A floor-standing welding robot remembers its position on four D cells, which sit in a holder on the upright rear plate of its base. This lid closes the holder.

- Seat: the holder's flat face, 98 mm square with 9 mm cut off each corner.
- Fixing: two M4 threads, 11 mm deep, 85 mm apart on the centre line.
- The two outer cells, 34.2 mm across and 61.5 mm long, lie parallel to that line, 17.3 mm either side of it. They come flush with the seat.
- Four M4 screws fix the holder to the plate. Their heads, 7 mm across and 4 mm high, stand on the seat under the lid, 42 mm either side of that line and 28 mm either side of the middle.
- All four cells weigh 0.56 kg and must stay in place when the robot is shipped in any position.
- People take the lid off with gloves on.
- Dust, oil mist and stray spatter; room temperature.
- 1,500 a year.

The lid has to cover, hold the cells back and be easy to grip. One ABS moulding does all three, and 1,500 a year is enough for a simple two-plate mould. ABS takes knocks, and the cells give it little load.

The shell follows the holder's outline and is 12 mm deep with 2.5 mm walls. Its sides have 2° of draft so that it leaves the mould. Two posts run from the roof down to the seat around the screw holes, so the screws press on solid plastic and don't bow the roof.

Inside, two thin ribs cross both cells 15 mm either side of the middle. They end 0.4 mm above the seat. The cells can't climb out, yet the ribs don't keep the lid from seating. Six ribs, 1 mm high, give gloved fingers a hold outside.

The model, in build123d:

```python
"""Battery lid."""

import math
from build123d import *

DRAFT = 1.5
BATTERY_BOX, LID_DEPTH, LID_WALL, LID_SCREWS = 98, 12, 2.5, 85


def polar(radius, angle, centre=(0, 0)):
    return centre[0] + radius * math.cos(math.radians(angle)), centre[1] + radius * math.sin(math.radians(angle))


def spot(side, level, at=(0, 0)):
    return Vector({"X": (level, *at), "Y": (at[0], level, at[1]), "Z": (*at, level)}[side[1]])


def outward(side):
    return spot(side, int(side[0] + "1"))


def rounded(corners):
    """The outline of a polygon whose corners (u, v, radius) are rounded."""
    discs = []
    for before, (u, v, r), after in zip([corners[-1], *corners], corners, [*corners[1:], corners[0]]):
        a, b = ((Vector(p[:2]) - Vector(u, v)).normalized() for p in (before, after))
        turn = b.cross(a).Z
        centre = Vector(u, v) + (a + b) * (r / abs(turn))
        discs.append((centre.X, centre.Y, math.copysign(r, turn)))
    return discs


def fourfold(corners, centre=(0, 0)):
    """Corners or places repeated every quarter turn."""
    return [(centre[0] + u * c - v * s, centre[1] + u * s + v * c, *rest) for c, s in ((1, 0), (0, 1), (-1, 0), (0, -1)) for u, v, *rest in corners]


def octagon(across, flat, r, centre=(0, 0)):
    return rounded(fourfold([(across / 2, -flat / 2, r), (across / 2, flat / 2, r)], centre))


def grown(discs, by):
    return [(u, v, r + by) for u, v, r in discs]


def arcs(discs):
    """Start, middle, end and radius of the arc that each disc gives to its outline."""
    normals = []
    for a, b in zip(discs, [*discs[1:], discs[0]]):
        lean = math.acos(max(-1, min(1, (a[2] - b[2]) / math.dist(a[:2], b[:2]))))
        normals.append(math.degrees(math.atan2(b[1] - a[1], b[0] - a[0]) - lean))
    found = []
    for (u, v, r), start, end in zip(discs, [normals[-1], *normals], normals):
        sweep_angle = (end - start) % 360 if r > 0 else -((start - end) % 360)
        found.append((*(polar(r, start + sweep_angle * part, (u, v)) for part in (0, 0.5, 1)), r))
    return found


def outline(side, level, discs):
    """The sketch of an outline, laid on a side."""
    with BuildSketch() as sketch:
        if len(discs) == 1:
            with Locations(discs[0][:2]):
                Circle(discs[0][2])
        else:
            bends = arcs(discs)
            with BuildLine():
                for (start, middle, end, _), after in zip(bends, [*bends[1:], bends[0]]):
                    ThreePointArc(start, middle, end)
                    Line(end, after[0])
            make_face()
    plane = {"X": Plane.YZ.offset(level), "Y": Plane.XZ.offset(-level), "Z": Plane.XY.offset(level)}[side[1]]
    face = plane * sketch.face()
    return face if face.normal_at().dot(outward(side)) > 0 else -face


def pad(axis, discs, start, end, draft=DRAFT, edge=0):
    """An outline drawn from start to end along an axis, with draft and a rounded edge at its end."""
    side = ("+" if end > start else "-") + axis
    with BuildPart() as boss:
        extrude(outline(side, start, discs), abs(end - start), dir=outward(side), taper=draft)
        if edge:
            fillet(boss.faces().sort_by(Axis((0, 0, 0), outward(side)))[-1].edges(), edge)
    return boss.part


LID_HOLES = [(-LID_SCREWS / 2, 0), (LID_SCREWS / 2, 0)]


def tapered_pins(places, d, start, end):
    with BuildPart() as pins:
        for at in places:
            add(pad("Z", [(*at, d / 2)], start, end, 1))
    return pins.part


LID_OUTLINE = octagon(BATTERY_BOX, BATTERY_BOX - 18, 6)


def battery_lid_skin():
    with BuildPart() as skin:
        add(pad("Z", LID_OUTLINE, 0, LID_DEPTH, 2, 2.5))
        for y in range(-30, 31, 12):  # grip ribs
            add(pad("Z", [(-30, y, 1), (30, y, 1)], LID_DEPTH - 0.5, LID_DEPTH + 1, 5))
        add(tapered_pins(LID_HOLES, 5.1, LID_DEPTH + 1, -1), mode=Mode.SUBTRACT)
    return skin.part


def battery_lid_room():
    with BuildPart() as room:
        add(pad("Z", grown(LID_OUTLINE, -LID_WALL), -1, LID_DEPTH - LID_WALL, 2, 1))
        add(tapered_pins(LID_HOLES, 9.5, LID_DEPTH, -2), mode=Mode.SUBTRACT)
        for x in (-15, 15):  # these ribs keep the cells in
            add(pad("Z", [(x, -30, 0.8), (x, 30, 0.8)], LID_DEPTH - 2, 0.4, 1), mode=Mode.SUBTRACT)
    return room.part


with BuildPart() as lid:
    add(battery_lid_skin())
    add(battery_lid_room(), mode=Mode.SUBTRACT)

result = lid.part
```
